A small unmanned aeroplane has a parachute bay in its belly. Just behind that opening the rear fuselage needs a bulkhead that closes the bay and keeps the 2 mm plastic shell in shape. Measured from the centre plane and the aircraft's base line, the shell's inner face is an oval there: about 83 mm to each side at height 229, from 142 at the keel to 302 at the crown. At the crown it opens into the hollow fin, about 38 mm wide and tapering to nothing some 50 mm higher. Two 4.5 mm leads pass through, centred 36 mm to starboard at height 262 and lying on an 18 mm circle. Rain that gets into the tail runs forward along the keel and has to get past. In the hardest landing, at 15 g, the 2.5 kg of tail behind it pull across the fuselage with about 370 N. We build 30 a year.

The bulkhead has to hold an oval and pass 370 N into a thin shell, so what counts is a true edge with enough glue on it. I cut it by laser from 4 mm birch plywood, which bonds well and needs no tool. The edge follows the shell's inner face less 0.15 mm for the glue. That holds at the rear face: the laser cuts square and the shell widens forward, so at the front face the gap grows to about 0.4 mm at the sides and 0.7 mm at the keel, and the glue has to be thickened epoxy. About 500 mm of edge × 4 mm is 2,000 mm², so the bond sees 370 / 2,000 = 0.2 MPa.

A 28 mm hole takes the leads and leaves nearly 3 mm round them. For the water, a 10 mm circle centred on the shell's line, 16 mm to port of the middle, cuts a half-round notch 5 mm high at the keel. The rest stays solid, since the plate has to close the bay. It ends at the crown, and alone it would leave bay and tail joined through the fin's hollow over it, 38 mm wide and 50 mm high. So before the shell is shut, a plug of closed-cell foam, 42 × 55 mm and 20 mm thick, is trimmed to that hollow and glued in above the plate, flush with its rear face. A plate as tall as the hollow couldn't slide in from the side, past the strap that backs the shell's seam inside the fin's leading edge. The plate weighs only about 60 g.

CAD program (build123d, mm):

```python
"""Latch frame. Closes the parachute bay at the back, over the hatch's hinge; a foam plug glued in above it closes the fin's hollow."""

import math
from bisect import bisect
from functools import cache
from itertools import accumulate
from build123d import *

WALL = 2  # fuselage, cowls and covers
BOND = 0.15
DRAFT = 2.6  # of the half shells at their rim
PLY = 4
HULL = [(116, 3, 207, 210, 213, 2, 2), (118, 17, 193, 210, 228, 2, 2), (125, 34, 178, 210, 246, 2, 2), (142, 53, 163, 210, 266, 2.1, 2.1),
        (180, 72, 150, 210, 288, 2.2, 2.2), (250, 87, 134, 210, 308, 2.3, 2.4), (340, 97, 124, 208, 322, 2.2, 2.5), (440, 103, 120, 206, 329, 2.2, 2.6),
        (560, 107, 116, 204, 331, 2.5, 2.7), (680, 109, 98, 202, 329, 4, 2.8), (800, 110, 90, 200, 324, 5, 2.8), (1020, 110, 90, 200, 313, 5, 3),
        (1290, 106, 95, 205, 303, 4.2, 3), (1600, 93, 123, 220, 303, 3.4, 2.7), (1900, 75, 161, 238, 306, 3.2, 2.6), (2260, 52, 209, 260, 312, 3.4, 2.6)]
BELLY = [(262, 22, 146, 158, 170, 2, 2), (300, 56, 127, 150, 180, 2.4, 2), (360, 80, 114, 146, 190, 3, 2), (450, 93, 108, 146, 200, 3.2, 2),
         (540, 99, 108, 150, 205, 3.2, 2), (620, 95, 116, 158, 205, 3.2, 2), (680, 72, 130, 164, 200, 3, 2)]
NACELLE = [(789, 4, 562, 566, 570, 2, 2), (792, 20, 546, 566, 586, 2, 2), (802, 40, 526, 565, 606, 2, 2), (824, 62, 506, 563, 628, 2.1, 2.1),
           (867, 90, 490, 558, 648, 2.3, 2.2), (925, 114, 482, 550, 655, 2.6, 2.2), (985, 128, 479, 545, 649, 3, 2.2), (1040, 132, 482, 543, 632, 3, 2.3),
           (1080, 126, 489, 542, 611, 3, 2.4), (1106, 110, 500, 541, 591, 3, 2.5)]
PYLON = [(272, 478, 1160, 90, 0), (300, 506, 1150, 82, 0), (325, 536, 1140, 69, 0), (350, 571, 1130, 62, 0), (400, 654, 1120, 57, 0),
         (443, 728, 1120, 55, 0), (470, 772, 1120, 56, 0.05), (495, 808, 1120, 61, 0.2), (522, 832, 1120, 76, 0.3)]
FIN = [(278, 1648, 2204, 34, 0.7), (300, 1672, 2200, 25, 0.7), (320, 1702, 2197, 18, 0.7), (350, 1736, 2192, 16, 0.7), (443, 1833, 2176, 14, 0.7), (460, 1850, 2173, 13.5, 0.7)]
FRAME_X = {"nose": 222, "sensor": 547, "tank": 816, "front wing": 922.2, "rear wing": 951.8, "cradle": 1110, "launch": 1160, "bay": 1335, "latch": 1740, "boom": 1960}
HARNESS = {"sensor": (52, 262), "tank": (60, 262), "front wing": (61, 279), "rear wing": (61, 279), "launch": (56, 241), "bay": (48, 256), "latch": (36, 262), "boom": (22, 266)}
HARNESS_HOLE = 28
LIMBER_HOLE = (-16, 10)  # the boom drains through its frames to the hatch's seam: y, diameter
ROOT = 90
ROOT_PLATE = (786, FRAME_X["bay"] - 0.1, 83, 222, 277, 266)  # front, back, inner face, lower edge, upper edge ahead of and behind the hollow
WING_NOTCH = (218, 284)  # in the frames, for the wing's root: lower and upper edge


def sin(degrees):
    return math.sin(math.radians(degrees))


def cos(degrees):
    return math.cos(math.radians(degrees))


def tan(degrees):
    return math.tan(math.radians(degrees))


def outline(corners):
    """A face from its corners (u, v) or (u, v, radius)."""
    points, marks = [Vector(c[0], c[1]) for c in corners], []
    for k, (here, corner) in enumerate(zip(points, corners)):
        back, on = (points[k - 1] - here).normalized(), (points[(k + 1) % len(points)] - here).normalized()
        radius, half = (*corner, 0)[2], math.acos(back.dot(on)) / 2
        leg = radius / math.tan(half)
        marks.append((here + back * leg, here + (back + on).normalized() * (radius / math.sin(half) - radius), here + on * leg) if radius else (here,))
    edges = []
    for mark, following in zip(marks, marks[1:] + marks[:1]):
        edges += [Edge.make_three_point_arc(*mark)] if len(mark) == 3 else []
        edges.append(Edge.make_line(mark[-1], following[0]))
    face = Face(Wire(edges))
    return face if face.normal_at().Z > 0 else -face


def smooth(points):
    return Edge.make_spline(points, parameters=list(range(len(points))))


def closed(curve, *corners):
    """A curve, closed by straight lines through the corners."""
    path = [curve @ 1, *corners, curve @ 0]
    return Wire([curve, *(Edge.make_line(a, b) for a, b in zip(path, path[1:]))])


def eased(rows, count):
    """Rows on curves that pass through the given ones and never overshoot them."""
    steps = [math.hypot(b[0] - a[0], max(abs(v - u) for u, v in zip(a[1:5], b[1:5]))) ** 0.6 for a, b in zip(rows, rows[1:])]
    rates = [[(v - u) / h for u, v in zip(a, b)] for a, b, h in zip(rows, rows[1:], steps)]
    slopes = [rates[0], *([2 * p * q / (p + q) if p * q > 0 else 0 for p, q in zip(a, b)] for a, b in zip(rates, rates[1:])), rates[-1]]
    out = []
    for i in range(count):
        s, k = i * sum(steps) / (count - 1), 0
        while k < len(steps) - 1 and s > steps[k]:
            s, k = s - steps[k], k + 1
        t, h = s / steps[k], steps[k]
        out.append([(1 + 2 * t) * (1 - t) ** 2 * a + t * (1 - t) ** 2 * h * p + t * t * (3 - 2 * t) * b + t * t * (t - 1) * h * q
                    for a, b, p, q in zip(rows[k], rows[k + 1], slopes[k], slopes[k + 1])])
    return out


def oval(row, less=0, draft=0, count=16):
    """The starboard half of a section across x, from keel to crown."""
    x, half, keel, mid, crown, below, above = row
    half, fine = half - less, []
    for k in range(201):
        c, s = math.cos(k * math.pi / 200), math.sin(k * math.pi / 200) * (0 < k < 200)
        n, high = (below, mid - keel - less) if c > 0 else (above, crown - mid - less)
        y = half * s ** (2 / n)
        fine.append(Vector(x, y, mid - (high - y * tan(draft)) * math.copysign(abs(c) ** (2 / n), c)))
    run = [0, *accumulate((b - a).length for a, b in zip(fine, fine[1:]))]
    spots = [(bisect(run, s := run[-1] * k / count) - 1, s) for k in range(1, count)]
    return [fine[0], *(fine[i] + (fine[i + 1] - fine[i]) * ((s - run[i]) / (run[i + 1] - run[i])) for i, s in spots), fine[-1]]


def drop(row, less=0, sweep=0, count=24):
    """The starboard half of a streamlined section across z, from nose to tail."""
    z, front, back, half, taper = row
    front, back = front + less / cos(sweep), back - less
    shares = [(1 - math.cos(math.pi * k / count - 0.4 * math.sin(2 * math.pi * k / count))) / 2 for k in range(count + 1)]  # closest at nose and tail
    widths = [math.sqrt(u * (1 - u)) * (1 - taper * u) for u in shares]
    widest = max(math.sqrt(k * (100 - k)) / 100 * (1 - taper * k / 100) for k in range(101))
    return [Vector(front + (back - front) * u, (half - less) * w / widest, z) for u, w in zip(shares, widths)]


def grown(grid, by, axis):
    """Each section moved out in its own plane, so that the surface moves by that much along its normal."""
    out, image = [], lambda p: Vector(p.X, -p.Y, p.Z)
    for i, ring in enumerate(grid):
        before, after, wide, moved = grid[max(i - 1, 0)], grid[min(i + 1, len(grid) - 1)], [image(ring[1]), *ring, image(ring[-2])], []
        for j, point in enumerate(ring):
            along = wide[j + 2] - wide[j]
            flat, normal = along.cross(Vector(axis)).normalized(), along.cross(after[j] - before[j]).normalized()
            moved.append(point + flat * (by / max(abs(normal.dot(flat)), 0.3) * (1 if axis[0] else -1)))
        out.append(moved)
    return out


def lofted(grid, plinth=0):
    """The whole body through half sections; with a plinth, the starboard half, standing that deep on drafted walls."""
    wires = []
    for ring in grid:
        if plinth:
            out, down = (ring[-1] - ring[0]).normalized() * plinth * tan(5), Vector(0, -plinth, 0)
            wires.append(closed(smooth(ring), ring[-1] + down + out, ring[0] + down - out))
        else:
            wires.append(Wire([smooth(ring), smooth([Vector(p.X, -p.Y, p.Z) for p in ring[::-1]])]))
    return Solid.make_loft(wires)


@cache
def skin(name, out=0.0, plinth=0):
    """One of the bodies that the shells are cut from. out: how far its surface lies outside the shell's inner face."""
    if name in ("pylon", "fin"):
        rows, count, sweep = {"pylon": (PYLON, 16, 57), "fin": (FIN, 10, 46)}[name]
        return lofted(grown([drop(row, WALL - min(out, 0), sweep) for row in eased(rows, count)], max(out, 0), (0, 0, 1)), plinth)
    rows, first, count = {"hull": (HULL, 2, 40), "belly": (BELLY, 0, 12), "nacelle": (NACELLE, 2, 16)}[name]
    return lofted(grown([oval(row, WALL, DRAFT * (name != "nacelle")) for row in eased(rows[first:], count)], out, (1, 0, 0)), plinth)


def meet(body, start, way):
    """Where a ray from inside leaves a body, and the normal there."""
    hits = [hit for hit in body.shell().find_intersection_points(Axis(start, way)) if (hit[0] - Vector(start)).dot(Vector(way)) > 0]
    return min(hits, key=lambda hit: (hit[0] - Vector(start)).length)


def section_of(name, x, thickness, z):
    """The room inside a body for a frame between x and x + thickness, as (y, z), less the bond line."""
    half, body = [], skin(name)
    top, bottom, side = ((meet(body, (x, 0.01, z), way)[0] - Vector(x, 0, z)).length for way in ((0, 0, 1), (0, 0, -1), (0, 1, 0)))
    for k in range(25):
        way = Vector(0, side * sin(k * 7.5), -(bottom if k < 12 else top) * cos(k * 7.5)).normalized()
        reach = min((point - Vector(at, 0.01, z)).length - BOND / normal.dot(way) for at in (x, x + thickness) for point, normal in [meet(body, (at, 0.01, z), way)])
        half.append(Vector(way.Y * reach * (0 < k < 24), z + way.Z * reach))
    return Face(Wire([smooth(half[::-1]), smooth([Vector(-p.X, p.Y) for p in half])]))


def frame_sketch(name, thickness=PLY):
    """A frame as (y, z), with the hole for the harness and, at the wing, the notches for its roots."""
    with BuildSketch() as frame:
        add(section_of("hull", FRAME_X[name], thickness, 215 if FRAME_X[name] < 1700 else 240))
        if name in HARNESS:
            with Locations(HARNESS[name]):
                Circle(HARNESS_HOLE / 2, mode=Mode.SUBTRACT)
        if ROOT_PLATE[0] < FRAME_X[name] < 1240:
            inner, (low, high) = ROOT_PLATE[2] - 0.1 if FRAME_X[name] < ROOT_PLATE[1] else ROOT - 1, WING_NOTCH
            for side in (1, -1):
                add(outline([(side * y, z) for y, z in ((ROOT - 1, low), (130, low), (130, high), (inner, high), (inner, ROOT_PLATE[3] - 0.1), (ROOT - 1.1, ROOT_PLATE[3] - 0.1))]), mode=Mode.SUBTRACT)
    return frame.sketch


def drained_frame_sketch(name):
    y, d = LIMBER_HOLE
    keel, _ = meet(skin("hull"), (FRAME_X[name] + PLY, y, 230), (0, 0, -1))
    with BuildSketch() as frame:
        add(frame_sketch(name))
        with Locations((y, keel.Z)):
            Circle(d / 2, mode=Mode.SUBTRACT)
    return frame.sketch


sketch = drained_frame_sketch("latch")
thickness = PLY

with BuildPart() as part:
    extrude(sketch, thickness, dir=(0, 0, 1))

result = part.part
```
